A robot's hull ends in a slanted plane that must be closed, yet two battery packs have to slide out through it. Take the middle of that plane as datum, x across and y up the slope; it leans 22.2° from upright, top outward. The hull's aluminium sides are 270 mm apart over their outer faces. Floor and upper rear wall meet the plane at y = −119 and +119. The finished skin must pass a leak test.

The packs are 92 wide and 170 high, centred at x = ±55, and travel level. They reach from 90 below the datum to 80 above it.

Outside goes a door of 270 × 232 with a sponge gasket, pulled down by M5 screws at (±75, ±107) and M5 wing screws at (±118, 0). It is opened often, in rain and mud. We build 20 robots a year, with one of these in each.

This is a flat frame that must join a leak-tight aluminium skin, so I choose 5052-H32 plate, which welds well, laser-cut and welded all round.

The packs measure 202 mm over both, so the opening is 206 wide, 2 mm free at each side. Up the slope it is 196. For a pack that travels level this leaves 196 × cos 22.2° − 6 × sin 22.2° = 179 mm for 170, most of it above the packs.

The border left is 32 mm wide at the sides and 21 at top and bottom, a flat land for the gasket. At 6 mm thick, the plate holds a wire insert 5 mm long, which gives each M5 screw about 6 turns of thread without nuts inside. The upper and lower screws sit 9 mm from the opening and 12 from the plate's edge. The six holes are drilled and tapped after cutting.

These holes run through the skin into the hull, and the gasket doesn't stop water that creeps under a screw's head and along its thread, so each of the six screws gets a rubber-bonded sealing washer under its head. Threads cut straight into soft 5052 wear out when a muddy door is opened often, so the holes are drilled 5.2 mm and tapped for stainless M5 wire inserts. They are plugged during coating, and the inserts go in after it.

The model, in CadQuery:

```python
"""Stern plate."""

import math
import cadquery as cq

HULL_Y = 135
PLATE_T = 6
BELLY_Z = 130
HEEL_X = 425
STERN_X = 515
STERN_Z = 350
STERN_L = math.hypot(STERN_X - HEEL_X, STERN_Z - BELLY_Z)
DOOR_WAY = (206, 196)
DOOR_SCREWS, DOOR_WINGS = [(x, y) for x in (-75, 75) for y in (-107, 107)], [(-118, 0), (118, 0)]

door_way = cq.Workplane("XY").rect(*DOOR_WAY).extrude(PLATE_T).edges("|Z").fillet(3)

plate = (
    cq.Workplane("XY")
    .rect(2 * HULL_Y, STERN_L)
    .extrude(PLATE_T)
    .cut(door_way)
)

# tapped for stainless M5 wire inserts, 5 long
screw_holes = (
    cq.Workplane("XY")
    .pushPoints(DOOR_SCREWS + DOOR_WINGS)
    .circle(5.2 / 2)
    .extrude(PLATE_T)
)

result = plate.cut(screw_holes)
```
